Inside a 110 V water chiller, a user who has lifted out an air filter can reach the relay board, and this part must keep fingers off its mains terminals. The board, 110 mm wide and 90 mm high, stands on an upright steel plate with its front face 8.4 mm off the plate; from the board's centre, M4 tapped holes in the plate lie 52 mm left and 81 mm down, and 52 mm right and 81 mm up, a buzzer sits 24 mm left and 12 mm up, a power supply begins 64 mm to the left, and the foam of a water tank leaves 41 mm of depth in front of the plate. Stiff leads plug into the board along its upper and lower edges, within 46 mm of the middle, and must bend and leave upward and downward; the buzzer must be heard, and 3,000 are made a year.

Fingers must stay out while the leads get out, so the cover is a box with low notches at its upper and lower ends. Each notch is 92 mm wide but only 9 mm high, too low for a 12 mm test finger. It is open toward the plate, so the cover drops over leads that are already connected.

The room inside is 117 × 140 mm at the plate. That leaves about 3 mm beside the board and 24 mm beyond its upper and lower edges, where the leads bend. It is 34 mm deep, or 25.6 mm over the board's face. With 2 mm walls the box stands 36 mm off the plate and clears the tank's foam, and its 121 mm width clears the power supply.

I mould it in flame-retardant ABS, because it insulates and encloses mains parts. The sides have 3° of draft. Two ears at opposite corners take the M4 screws. Seven 4 mm holes over the buzzer let the sound out.

The model, in build123d:

```python
"""Board cover. Screwed over the board, it keeps a hand that reaches in at a filter door from the mains terminals."""

from math import cos, radians, sin
from build123d import *

BOX_ROOM, BOX_WALL, LEAD_NOTCH, EARS = (117, 140, 34), 2, (92, 9), [(-52, -81), (52, 81)]  # the board's cover: room for the leads to bend, and notches too low for a finger
BUZZER_AT = (-24, 12)
CUT = Mode.SUBTRACT


def polar(r, angles, x=0, y=0):
    return [(x + r * cos(radians(a)), y + r * sin(radians(a))) for a in angles]


def rod(d, z0, z1, at=((0, 0),), mode=Mode.ADD):
    with Locations(*[(x, y, (z0 + z1) / 2) for x, y in at]):
        Cylinder(d / 2, abs(z1 - z0), mode=mode)


def drafted(w, h, z0, z1, at=(0, 0), r=0, draft=1):
    """A block w x h at z0 that narrows toward z1."""
    with BuildPart() as block:
        with BuildSketch(Plane.XY.offset(z0)), Locations(at):
            RectangleRounded(w, h, r) if r else Rectangle(w, h)
        extrude(amount=z1 - z0, taper=draft)
    return block.part


def board_cover_outside():
    w, h, depth = BOX_ROOM
    with BuildPart() as body:
        add(drafted(w + 2 * BOX_WALL, h + 2 * BOX_WALL, 0, depth + BOX_WALL, r=4 + BOX_WALL, draft=3))
        fillet(body.faces().sort_by(Axis.Z)[-1].edges(), 1 + BOX_WALL)
        for at in EARS:
            add(drafted(11, 24, 0, BOX_WALL, at, 1))
    return body.part


def board_cover_inside():
    w, h, depth = BOX_ROOM
    with BuildPart() as room:
        add(drafted(w, h, 0, depth, r=4, draft=3))
        fillet(room.faces().sort_by(Axis.Z)[-1].edges(), 1)
        add(drafted(LEAD_NOTCH[0], h + 4 * BOX_WALL, 0, LEAD_NOTCH[1], draft=3))
    return room.part


with BuildPart() as cover:
    add(board_cover_outside())
    add(board_cover_inside(), mode=CUT)
    rod(4.5, 0, BOX_WALL, EARS, CUT)
    rod(4, BOX_ROOM[2], BOX_ROOM[2] + BOX_WALL, [BUZZER_AT, *polar(7, range(0, 360, 60), *BUZZER_AT)], CUT)  # sound holes

result = cover.part
```
